A vertical 20 mm shaft slides 200 mm through a robot's arm. A collar on its top end must land softly if the shaft falls, and coolant must not follow the shaft down.

- Floor: flat, in a round well 47.8 mm across, with a 20.8 mm hole for the shaft. A drain opens in the well's wall, level with the floor.
- Collar: flat, 40 mm across; its face stands 9 mm above the floor at the end of the stroke and must not touch before that.
- Shaft: 20 mm, with four lengthwise ball grooves and the shallow helical track of a ball screw. It slides and turns.
- A felt ring, 26 x 18 x 5 mm, lies on the floor round the shaft and must be held there.
- A fall brings about 10 J; the force should stay under 10 kN.
- 500 a year.

One ring does three jobs: cushion, dam and seal. It is 40 mm across like the collar, which leaves a gutter 3.9 mm wide to the drain. At 8 mm high it stays 1 mm clear at the end of the stroke and holds water back from the shaft's hole. It is glued to the floor all round, so that no water creeps under it and the rising shaft cannot drag it along.

Polyurethane of 85 Shore A takes a hard blow in little height. By estimate 10 J press it 2.8 mm at 9 kN. On the 726 mm² beside the felt that is 12 MPa.

The lower 5 mm are bored to 26 mm and shut the felt ring in. Above it the bore narrows from 23 mm to a lip of 19.6 mm with a 0.7 mm land. The lip presses 0.2 mm a side on the shaft and turns water outward; the felt wipes the grooves and the helical track, which a round lip cannot follow.

The lip needs a clean edge, so the ring is turned from rod in one chucking, without a mould.

CAD program (build123d, mm):

```python
"""Top buffer."""

from build123d import *

COLLAR_D = 40
TOP_BUFFER_H = 8
WIPER_D = 26
WIPER_H = 5
LIP_D, LIP_LAND, LIP_ROOT_D = 19.6, 0.7, 23  # its lip turns water off the quill, outward into the well


def lathe_profile(corners):
    """Half a section from (diameter, z) corners."""
    with BuildSketch(Plane.XZ) as section:
        Polygon(*[(d / 2, z) for d, z in corners], align=None)
    return section.sketch


def turned(corners):
    with BuildPart() as body:
        revolve(lathe_profile(corners), Axis.Z)
    return body.part


def top_buffer_corners():
    """The outside from below, and the inside from below: the wiper's room and the lip."""
    outside = [(COLLAR_D, 0), (COLLAR_D, TOP_BUFFER_H)]
    inside = [(WIPER_D, 0), (WIPER_D, WIPER_H), (LIP_ROOT_D, WIPER_H), (LIP_D, TOP_BUFFER_H - LIP_LAND), (LIP_D, TOP_BUFFER_H)]
    return outside, inside


outside, inside = top_buffer_corners()

result = turned([*outside, *inside[::-1]])
```
